Three equal spindles turn in a two-axis machine table. Each joins a hub in front to a brake disc behind, and two also carry a worm wheel.

Depths are from the housing's face, in mm.

- Hub: its end, 14 deep, clamps the bearing's inner ring; bore 80.02 from there to 9 deep, then 79.72 to its floor, 8 deep; six M8 screws on a 58 circle. Oil must not pass this joint.
- Bearing: bore 80, 14 to 30 deep. Only its inner ring, up to 98 across in two places and 90 in the third, may be touched.
- Housing: bore 111 as far as 36 deep, then 133.
- Wheel: bore 80, 40 to 64 deep; twelve M5 on 97.
- Brake disc: bore 41, front face 74.3 deep; sixteen M5 on 68.
- Shaft seals: 80 shaft, 65.5 to 72.5; 40 shaft, 94.5 to 101.5.
- Position sensor: 35.5 deep, 55.5 radius; reads 6 × 3 magnets.
- A 32 bore takes coolant or a cable bush.
- Peak torque 203 N m, at up to 80°/s.
- 600 a year.

Everything on this spindle must run true to one axis. It is turned from heat-treated 42CrMo4 bar, and all its seats are ground in one holding. Small reliefs beside the shoulders let the grinding wheel run out.

Strength doesn't set the size: 203 N m gives only about 2 MPa of shear in the 80 mm body with its 32 mm bore. The neighbours do.

- The 80 mm nose passes through the bearing and 6 mm beyond, to centre the hub. An O-ring groove in its end seals the joint. The lead-in at the nose's outer edge is 1.5 mm: one of 1 mm would strike the step in the hub's bore 0.14 mm before the floor is reached, and the hub couldn't clamp the bearing. At 1.5 mm the step is cleared by 0.36 mm, which leaves room to grind the nose down at assembly.
- A 90 mm shoulder touches only the bearing's inner ring. The 108 mm flange stands 1 mm further back, clear of the outer ring.
- The flange takes the wheel's screws, and the magnet in its rim, 1.5 mm from the sensor.
- The end face at 74.3 mm carries the brake disc.
- The 40 mm tail has a 4 mm wall, which is enough as it carries no drive torque. It is induction hardened against wear by the seal's lip, and so is the 80 mm seat where the other seal runs.

CAD program (CadQuery, mm):

```python
"""Spindle."""

import cadquery as cq

FIT = 0.04
EDGE = 0.5  # broken edges
LEAD_IN = 1
NOSE_LEAD_IN = 1.5  # clears the step in the hub's bore, 1 mm short of its floor
CORD = 2
GROOVE_W = 2.7
GROOVE_DEEP = 1.55
RELIEF_W = 2
RELIEF_DEEP = 0.3
HOUSING_T = 102
BEARING_ID = 80
BEARING_B = 16
BEARING_AT = 14
BEARING_END = BEARING_AT + BEARING_B
HUB_D = 90
NOSE_AT, NOSE_PCD, SPINDLE_BORE, SPINDLE_FLANGE, TAIL_D = 8, 58, 32, 108, 40
WHEEL_AT = 52
WHEEL_W = 24
WHEEL_PCD = 97
WHEEL_FACE = WHEEL_AT - WHEEL_W / 2
WHEEL_SCREWS = 12
HOME_AT = 35.5
MAGNET_D = 6
MAGNET_T = 3
ANVIL_AT = 74
BRAKE_GAP = 0.3
DISC_AT = ANVIL_AT + BRAKE_GAP
DISC_PCD = 68
DISC_SCREWS = 16
O_RINGS = {"Nose": 70}  # bores


def level(z):
    """A horizontal workplane at height z."""
    return cq.Workplane("XY", origin=(0, 0, z))


def relief(body, d, z, way):
    """Lets the grinding wheel run out on diameter d, beside the shoulder at z."""
    ring = level(z).circle(d / 2).circle(d / 2 - RELIEF_DEEP).extrude(way * RELIEF_W)
    return body.cut(ring)


SPINDLE_END, WHEEL_SEAT = -HOUSING_T - EDGE, BEARING_ID - FIT
SPINDLE_RELIEFS = [(BEARING_ID, -BEARING_END, 1), (WHEEL_SEAT, -WHEEL_FACE, -1), (TAIL_D, -DISC_AT, -1)]

# at assembly the nose is ground down until the hub nips that bearing's inner ring by 0.02
spindle = (
    cq.Workplane("XZ")
    .polyline([
        (SPINDLE_BORE / 2, -NOSE_AT - LEAD_IN),
        (SPINDLE_BORE / 2 + LEAD_IN, -NOSE_AT),
        (BEARING_ID / 2 - NOSE_LEAD_IN, -NOSE_AT),
        (BEARING_ID / 2, -NOSE_AT - NOSE_LEAD_IN),
        (BEARING_ID / 2, -BEARING_END),
        (HUB_D / 2, -BEARING_END),
        (HUB_D / 2, -BEARING_END - 1),
        (SPINDLE_FLANGE / 2 - EDGE, -BEARING_END - 1),
        (SPINDLE_FLANGE / 2, -BEARING_END - 1 - EDGE),
        (SPINDLE_FLANGE / 2, -WHEEL_FACE),
        (WHEEL_SEAT / 2, -WHEEL_FACE),
        (WHEEL_SEAT / 2, -DISC_AT + LEAD_IN),
        (WHEEL_SEAT / 2 - LEAD_IN, -DISC_AT),
        (TAIL_D / 2, -DISC_AT),
        (TAIL_D / 2, SPINDLE_END + LEAD_IN),
        (TAIL_D / 2 - LEAD_IN, SPINDLE_END),
        (SPINDLE_BORE / 2 + LEAD_IN, SPINDLE_END),
        (SPINDLE_BORE / 2, SPINDLE_END + LEAD_IN),
    ])
    .close()
    .revolve(360, (0, 0, 0), (0, 1, 0))
)

# O-ring groove in the nose
spindle = spindle.cut(
    level(-NOSE_AT)
    .circle((O_RINGS["Nose"] + CORD + GROOVE_W) / 2)
    .circle((O_RINGS["Nose"] + CORD - GROOVE_W) / 2)
    .extrude(-GROOVE_DEEP)
)

for groove in SPINDLE_RELIEFS:
    spindle = relief(spindle, *groove)

# Screw holes for the nose, the wheel and the disc
nose_taps = level(-NOSE_AT).polarArray(NOSE_PCD / 2, 30, 360, 6).circle(8 / 2).extrude(-18)
wheel_taps = (
    level(-WHEEL_FACE)
    .polarArray(WHEEL_PCD / 2, 15, 360, WHEEL_SCREWS)
    .circle(5 / 2)
    .extrude(WHEEL_FACE - BEARING_END - 1)
)
disc_taps = level(-DISC_AT).polarArray(DISC_PCD / 2, 0, 360, DISC_SCREWS).circle(5 / 2).extrude(13)

# Home magnet, in the rim of the flange
magnet_hole = (
    cq.Workplane("XZ", origin=(0, -SPINDLE_FLANGE / 2, -HOME_AT))
    .circle((MAGNET_D + 0.1) / 2)
    .extrude(-MAGNET_T)
)

result = spindle.cut(nose_taps).cut(wheel_taps).cut(disc_taps).cut(magnet_hole)
```
